- Closes the rear of a greased gearbox and carries the rear ends of its two shafts.
- Datum: the closing face and the output axis; (across, up) in mm.
- Two plain bushes, 10 outside, 6.5 deep, flange 15 on the gear side: at (0, 0) and (-22.4, 26.9).
- Case: M3 screws from behind at (38, 55.5), (-31, 55.5), (-33, -1.5) and (35.5, 14), each in a locating socket 5.9 across and 1.8 deep. Flat top at height 59.
- Two 5 mm handle legs slide through at (±23, 51); pins in them stop against the lid's back, 3 behind the datum.
- Housing: a pillar at (-13.5, 13), 10.5 behind the datum, takes a 3.9 mm screw from above. The housing's wall is 16.3 behind the datum.
- Tooth load: about 320 N, shared with the case.
- 20,000 a year.

The lid is a 3 mm plate with raised features on both sides, so it is die-cast in A380; casting forms the bosses, spigots and foot together.

Both bush seats are reamed in one holding, which keeps the shafts 35 mm apart. Their bosses stand out behind the plate, to give the bushes 6.5 mm of length without thickening the lid.

Four cast spigots, 5.6 mm across and 1.5 mm long, place the lid round its screws. They are left unmachined and have 0.15 mm of room all round. Over the depth of a gearbox that tilts a shaft only slightly, and plain bushes allow it.

A foot reaches back to the pillar and supports the gearbox's rear. It ends 15.5 mm behind the closing face, just clear of the wall, and its top is spot-faced for the screw.

The handle's holes are cast, and narrow from 5.7 mm at the lid's back to 5.4 mm at the closing face, which leaves each leg 0.2 mm a side. The plain plate round them is the stop for the pins.

The model, in CadQuery:

```python
"""Gear lid."""

import math
import cadquery as cq

LEAD_IN = 0.5  # at the mouths of seats
CAST_DRAFT = 1.5
CLEAR = 4.3
MODULE = 1.25
PINION_TEETH, GEAR_TEETH, WHEEL_TEETH, WORM_D = 17, 39, 27, 18
LEAD_ANGLE = math.degrees(math.asin(MODULE / WORM_D))  # 4 degrees, of the worm that turns the second shaft; it helps to set where that shaft lies
WORM_LEAD = math.pi * MODULE / math.cos(math.radians(LEAD_ANGLE))
WHEEL_D = WHEEL_TEETH * WORM_LEAD / math.pi
MOTOR_Y = 3.5
LAY_Y = MOTOR_Y - (WORM_D + WHEEL_D) / 2
LAY_Z = math.sqrt((MODULE * (PINION_TEETH + GEAR_TEETH) / 2) ** 2 - LAY_Y**2)
JOURNAL = 8
JOURNAL_L = 6.5
CASE_X = 63.5
LID_T = 3
CASE_GEAR_R, CASE_WHEEL_R, CASE_BOSS_R = 29, 22.6, 4.5
MOTOR_EAR = 34.5
LID_SCREWS = [(MOTOR_Y + MOTOR_EAR, 55.5), (MOTOR_Y - MOTOR_EAR, 55.5), (-33, -1.5), (35.5, 14)]
LID_SPIGOT = 5.6
LID_SPIGOT_L = 1.5
LID_THREAD = 3
FOOT_Z = 13
FOOT_T = 4
FOOT_W = 11
HEEL_X = 53
HEEL_Y = -13.5
HEEL_END = 48
FOOT_SEAT, FOOT_SEAT_D = 3.7, 8
PAD_STOCK = 1
HANDLE_Y = 23
HANDLE_Z = 51
HANDLE_HOLE = 5.4


def tan(degrees):
    return math.tan(math.radians(degrees))


def polar(circle, degrees):
    """The point at an angle on an (x, y, radius) circle."""
    x, y, r = circle
    return x + r * math.cos(math.radians(degrees)), y + r * math.sin(math.radians(degrees))


def turned(*points):
    """A solid of revolution about z through (diameter, z) points."""
    profile = cq.Workplane("XZ").polyline([(d / 2, z) for d, z in points]).close()
    return profile.revolve(360, (0, 0, 0), (0, 1, 0))


def drafted(d, z0, z1, draft):
    """A round pin or boss, d across at z0, that narrows toward z1."""
    return turned((0, z0), (d, z0), (d - 2 * abs(z1 - z0) * tan(draft), z1), (0, z1))


def placed(part, points):
    """Copies of a part at (x, y) points."""
    return cq.Workplane("XY").pushPoints(points).eachpoint(lambda loc: part.val().moved(loc))


def belt(circles, z=0):
    """The outline of a band drawn anticlockwise round (x, y, radius) circles."""
    pairs = list(zip(circles, circles[1:] + circles[:1]))
    normals = [math.degrees(math.atan2(b[1] - a[1], b[0] - a[0]) - math.acos((a[2] - b[2]) / math.dist(a[:2], b[:2]))) for a, b in pairs]
    outline = cq.Workplane("XY", origin=(0, 0, z)).moveTo(*polar(circles[0], normals[-1]))
    for k, (a, b) in enumerate(pairs):
        middle = normals[k - 1] + (normals[k] - normals[k - 1]) % 360 / 2
        outline = outline.threePointArc(polar(a, middle), polar(a, normals[k])).lineTo(*polar(b, normals[k]))
    return outline.close().val()


def case_outline(inset=0, z=0):
    right_top, left_top, left_low, right_low = [(*at, CASE_BOSS_R - inset) for at in LID_SCREWS]
    return belt([right_top, left_top, (LAY_Y, LAY_Z, CASE_WHEEL_R - inset), left_low, (0, 0, CASE_GEAR_R - inset), right_low], z)


def lid_bushes():
    return [(0, 0), (LAY_Y, LAY_Z)]


def heel_foot():
    """The foot that stands on the lid, narrowing away from it."""
    length = CASE_X - 1 - HEEL_END
    inset = length * tan(CAST_DRAFT)
    width, thickness = FOOT_W + 0.6, FOOT_T + 2 * (CASE_X - 1 - HEEL_X) * tan(CAST_DRAFT)
    root = cq.Sketch().rect(width, thickness).vertices().fillet(1.2)
    tip = cq.Sketch().rect(width - 2 * inset, thickness - 2 * inset).vertices().fillet(1.2 - inset)
    return (
        cq.Workplane("XY", origin=(HEEL_Y, FOOT_Z + FOOT_T / 2, -1))
        .placeSketch(root, tip.moved(cq.Location((0, 0, -length))))
        .loft()
    )


def lid_casting():
    """z = 0 is the face that closes the gear case."""
    inset = PAD_STOCK + 0.1
    plate = cq.Solid.makeLoft([case_outline(inset), case_outline(inset + LID_T * tan(3), -LID_T)], True)
    return (
        cq.Workplane(obj=plate)
        .union(placed(drafted(JOURNAL + 8.5, 1 - LID_T, -JOURNAL_L, 3), lid_bushes()))
        .cut(placed(drafted(JOURNAL + 2 + 2 * LEAD_IN, 0, -1, 45), lid_bushes()))
        .union(placed(drafted(LID_SPIGOT, 0, LID_SPIGOT_L, 3), LID_SCREWS))
        .cut(placed(drafted(LID_THREAD + 0.6, -LID_T, LID_SPIGOT_L, 2), LID_SCREWS))
        .cut(placed(drafted(HANDLE_HOLE + 0.3, -LID_T, 0, 3), [(-HANDLE_Y, HANDLE_Z), (HANDLE_Y, HANDLE_Z)]))
        .union(heel_foot())
    )


bores = cq.Workplane("XY").pushPoints(lid_bushes()).circle(JOURNAL / 2 + 1).extrude(-JOURNAL_L)

result = (
    lid_casting()
    .cut(bores)
    .copyWorkplane(cq.Workplane("ZX", origin=(HEEL_Y, FOOT_Z + FOOT_SEAT + 1, HEEL_X - CASE_X)))
    .pushPoints([(0, 0)])
    .cboreHole(CLEAR, FOOT_SEAT_D, 1, FOOT_T + 2)
)
```
